Design the swinging body of a tilting rotary table, which houses the rotary axis's bearing, worm gear and brake in oil and carries 4 kN on its face and 300 N m of clamped tilt torque. From the point where the two axes cross, a driving spindle meets it 88.5 mm to the left (60 mm spigot, six M8 on a 36 mm circle, two 8 mm pins on 76, three M6 on 97) and a trunnion plate 88 mm to the right; the 120 x 15 mm rotary bearing rests on a shelf 7 mm up, a 136 mm brake cylinder enters from below, and the worm runs parallel to the tilt axis, 60 mm in front and 25 mm below, in a sleeve threaded M50 x 1.5. The fixed base lies 136 mm below the tilt axis, coolant and chips are everywhere, the worm's play must be reset from outside, and 300 are made a year.

One casting in GJL-300 holds every seat, so bearing, brake and worm can be bored true to each other. The body is 168 mm long, 187 mm deep and 116 mm high. Between the 136 mm brake bore and the outer faces at least 12 mm of wall remains.

A square lower front edge would swing at 135 mm, less than 1 mm from the base. A 23 mm bevel brings the farthest corner to 122 mm and the clearance to 14 mm.

On the left, a round flange of 58 mm radius rises above the top face. Its upper part takes the three M6 screws, which are reached from over the table; the six M8 threads are blind, so the oil stays in.

The bottom has a G3/4 port over the worm sleeve's notches. It drains the oil and lets a pin spanner reset the play. A front window of 66 x 28 mm opens on the worm, inside a recess for a cover plate with its gasket. The worm's bores are cut from solid iron, not cored.

The model, in CadQuery:

```python
"""Cradle."""

import math
import cadquery as cq

PITCH = {3: 0.5, 4: 0.7, 5: 0.8, 6: 1, 8: 1.25, 10: 1.5, 12: 1.75}
CLEAR = {3: 3.4, 4: 4.5, 5: 5.5, 6: 6.6, 8: 9, 10: 11, 12: 13.5}
G12, G34 = 20.955, 26.441  # pipe threads G1/2, G3/4
PITCH |= {G12: 1.814, G34: 1.814}
LEAD_IN = 1
BREAK = 0.4  # chamfer of cut edges that a hand meets
SEAL_LEAD = 0.7
PORT_SEAT = (8, 1.2)
TABLE_X = 236
WHEEL_X = 77.5
CRADLE_LEFT, CRADLE_RIGHT, CRADLE_TOP, CRADLE_FRONT, CRADLE_BACK, CRADLE_BOTTOM, CRADLE_BEVEL = -80, 88, 31, -105, 82, -85, 23
NECK_R, LIP_X = 58, -72  # the cradle's flange on the tilt spindle
POINTER_R = 81
POINTER_ANGLE = 225
HATCH, HATCH_T, GASKET_T, WINDOW, WINDOW_AT = (115, 45), 10, 1, (66, 28, 6), (6.5, -1.5)  # inspection plate
HATCH_SEAT, HATCH_DEEP, WINDOW_DEEP = (HATCH[0] + 1, HATCH[1] + 1, 5), HATCH_T + 0.8 * GASKET_T, 40
MODULE = 2.5
WORM_D = 30
WORM_ROOM = 37
GEAR_MODULE = 1.25
GEAR_TEETH = 60
GEAR_ROOM = 80
NEEDLE = (20, 26, 16)
SLEEVE_D = 50
SLEEVE_PITCH = 1.5
SLEEVE_BORE = SLEEVE_D - SLEEVE_PITCH
SLEEVE_SEAT = 25
SLEEVE_TAP = 15
SLEEVE_ROOM = 72
SHELF = 32
NOSE_T = 16
SPIGOT_H = 3
BRAKE_FACE = -27
PLUG_SUNK = 5

# The tilt axis
TILT_BEARING_H, TILT_SPIGOT, TILT_INNER_PCD = 22, 60, 97
NECK_X = WHEEL_X + SHELF + TILT_BEARING_H + NOSE_T - TABLE_X

# The rotary axis
TEETH, PINION, MOTOR_ANGLE, SHOULDER = 36, 24, 22.5, 36.5
BEARING_D, THROAT, BARREL, FACE = 120, 97, 136, 56
OUTER_PCD, RETAINER, COVER_PCD = 105, 140, 147
ROTARY_Z = CRADLE_TOP - FACE
WORM_Y = -(MODULE * TEETH + WORM_D) / 2
MOTOR_OFFSET = GEAR_MODULE * (GEAR_TEETH + PINION) / 2
WORM_AXIS = [(WORM_Y, ROTARY_Z)]
MOTOR_AXIS = [(WORM_Y + MOTOR_OFFSET * math.cos(math.radians(MOTOR_ANGLE)),
               ROTARY_Z + MOTOR_OFFSET * math.sin(math.radians(MOTOR_ANGLE)))]

ROTARY_BREATHER = [(28, 24)]
CRADLE_FILLER = [(0, -84)]
SLEEVE_PORT = [(69.5, -63)]  # it drains the cradle, and opens on the notches of the worm's sleeve and its nut
TRUNNION_SCREWS = [(-92, 20), (46, 10), (70, -45), (-40, -74), (50, -74)]
TRUNNION_DOWELS = [(-74, 21), (70, -68)]
ROTARY_AIR = [(0, -46)]


def level(z):
    return cq.Workplane("XY", origin=(0, 0, z))


def across(x):
    """The plane across the tilt axis at x, in the cradle."""
    return cq.Workplane("YZ", origin=(x, 0, 0))


def ring(circle, count, start=0):
    angles = [math.radians(start + 360 * k / count) for k in range(count)]
    return [(circle / 2 * math.cos(a), circle / 2 * math.sin(a)) for a in angles]


def bored(on, places, d, depth):
    """Round holes; the sign of the depth is their way along the plane's normal."""
    return on.pushPoints(places).circle(d / 2).extrude(depth)


def tapped(on, places, d, depth):
    """Threads at full diameter, with the tap drill's holes under them."""
    core = round((d - PITCH[d]) * 20) / 20
    core_depth = depth + math.copysign(2 * PITCH[d], depth)
    return bored(on, places, d, depth).union(bored(on, places, core, core_depth))


cradle = (
    across(CRADLE_LEFT)
    .polyline([
        (CRADLE_FRONT, CRADLE_TOP),
        (CRADLE_FRONT, CRADLE_BOTTOM + CRADLE_BEVEL),
        (CRADLE_FRONT + CRADLE_BEVEL, CRADLE_BOTTOM),
        (CRADLE_BACK, CRADLE_BOTTOM),
        (CRADLE_BACK, CRADLE_TOP),
    ])
    .close()
    .extrude(CRADLE_RIGHT - CRADLE_LEFT)
    .edges("|X and >Z").chamfer(LEAD_IN)
    .edges("|X and <Z and >Y").chamfer(BREAK)
)
cradle = cradle.union(across(NECK_X).circle(NECK_R).extrude(LIP_X - NECK_X))
cradle = cradle.edges("%CIRCLE and >Z").chamfer(BREAK)

hatch_origin = (-7.5, CRADLE_FRONT, -21)
hatch = (
    cq.Workplane("XZ", origin=hatch_origin)
    .rect(*HATCH_SEAT[:2]).extrude(-HATCH_DEEP)
    .edges("|Y").fillet(HATCH_SEAT[2])
)
window = (  # the window on the worm
    cq.Workplane("XZ", origin=hatch_origin)
    .center(*WINDOW_AT)
    .rect(*WINDOW[:2]).extrude(-WINDOW_DEEP)
    .edges("|Y").fillet(WINDOW[2])
)
cradle = cradle.cut(hatch).cut(window)

# Seats for spindle and brake, with a lead-in at either mouth
spindle_room = (
    cq.Workplane("XZ")
    .polyline([
        (0, CRADLE_TOP),
        (BEARING_D / 2 + SEAL_LEAD, CRADLE_TOP),
        (BEARING_D / 2, CRADLE_TOP - SEAL_LEAD),
        (BEARING_D / 2, ROTARY_Z + SHELF),
        (THROAT / 2, ROTARY_Z + SHELF),
        (THROAT / 2, ROTARY_Z + BRAKE_FACE),
        (BARREL / 2, ROTARY_Z + BRAKE_FACE),
        (BARREL / 2, CRADLE_BOTTOM + SEAL_LEAD),
        (BARREL / 2 + SEAL_LEAD, CRADLE_BOTTOM),
        (0, CRADLE_BOTTOM),
    ])
    .close()
    .revolve(360, (0, 0, 0), (0, 1, 0))
)
cradle = cradle.cut(spindle_room)

top, bottom = level(CRADLE_TOP), level(CRADLE_BOTTOM)
right, neck = across(CRADLE_RIGHT), across(NECK_X)
thrust, seat = across(SHOULDER), across(SHOULDER + SLEEVE_SEAT)
hatch_floor = cq.Workplane("XZ", origin=(-7.5, CRADLE_FRONT + HATCH_DEEP, -21))

holes = [
    # worm, its sleeve and its gears
    bored(across(SHOULDER + SLEEVE_SEAT + 35), WORM_AXIS, SLEEVE_ROOM, -35),
    bored(seat, WORM_AXIS, SLEEVE_D, -SLEEVE_TAP),
    bored(seat, WORM_AXIS, SLEEVE_BORE, -(SLEEVE_SEAT + 2.5)),
    *[bored(thrust, WORM_AXIS, d, -(2 * SHOULDER + beyond))  # the worm's room; lead, seat and shoulder for the needle cup
      for d, beyond in ((WORM_ROOM, 0), (NEEDLE[1] + 0.2, 1.5), (NEEDLE[1] - 0.02, 1.5 + NEEDLE[2]), (NEEDLE[1] - 3, 24))],
    bored(right, MOTOR_AXIS, 40, -14),
    bored(right, WORM_AXIS, GEAR_ROOM, -14),
    # bearing, retainer, cover and brake plate
    tapped(level(ROTARY_Z + SHELF), ring(OUTER_PCD, 8, 22.5), 5, -12),
    tapped(top, ring(RETAINER - 10, 6, 15), 4, -10),
    tapped(bottom, ring(COVER_PCD, 8, 22.5), 6, 13),
    tapped(level(ROTARY_Z + BRAKE_FACE), ring(BARREL - 13, 4), 5, 11),
    # drain and breather
    tapped(bottom, SLEEVE_PORT, G34, 15),
    bored(bottom, SLEEVE_PORT, 24, 29),
    bored(right, ROTARY_BREATHER, PORT_SEAT[0], -PORT_SEAT[1]),
    bored(right, ROTARY_BREATHER, 3, -38),
    # flange on the tilt spindle
    bored(neck, [(0, 0)], TILT_SPIGOT, SPIGOT_H + 0.5),
    tapped(across(NECK_X + SPIGOT_H + 0.5), ring(36, 6), 8, 16),
    bored(neck, ring(76, 2), 8, 13),
    bored(neck, ring(TILT_INNER_PCD, 10, 54)[:3], CLEAR[6], LIP_X - NECK_X),
    # trunnion
    tapped(right, TRUNNION_SCREWS, 8, -15),
    bored(right, TRUNNION_DOWELS[:1], 8, -13),
    bored(right, TRUNNION_DOWELS[1:], 8 + 0.03, -13),  # over size, for a dowel that is set with retaining compound
    # filler, lifting threads and pointer
    bored(top, CRADLE_FILLER, 28, -PLUG_SUNK),
    tapped(level(CRADLE_TOP - PLUG_SUNK), CRADLE_FILLER, G12, -14),
    bored(top, CRADLE_FILLER, 12, -42),
    tapped(top, [(57, -92), (-59, 61)], 8, -13),
    tapped(top, ring(2 * POINTER_R, 1, POINTER_ANGLE), 4, -8),
    # inspection plate
    tapped(hatch_floor, [(i * 101 / 2, j * 34 / 2) for i in (-1, 1) for j in (-1, 1)], 4, -7),
    # air to the brake
    bored(bottom, [(COVER_PCD / 2, 0)], *PORT_SEAT),
    bored(right, ROTARY_AIR, PORT_SEAT[0], -PORT_SEAT[1]),
    bored(right, ROTARY_AIR, 3, -(CRADLE_RIGHT - COVER_PCD / 2)),
    bored(bottom, [(COVER_PCD / 2, 0)], 3.5, 41),
]
for hole in holes:
    cradle = cradle.cut(hole)

result = cradle
```
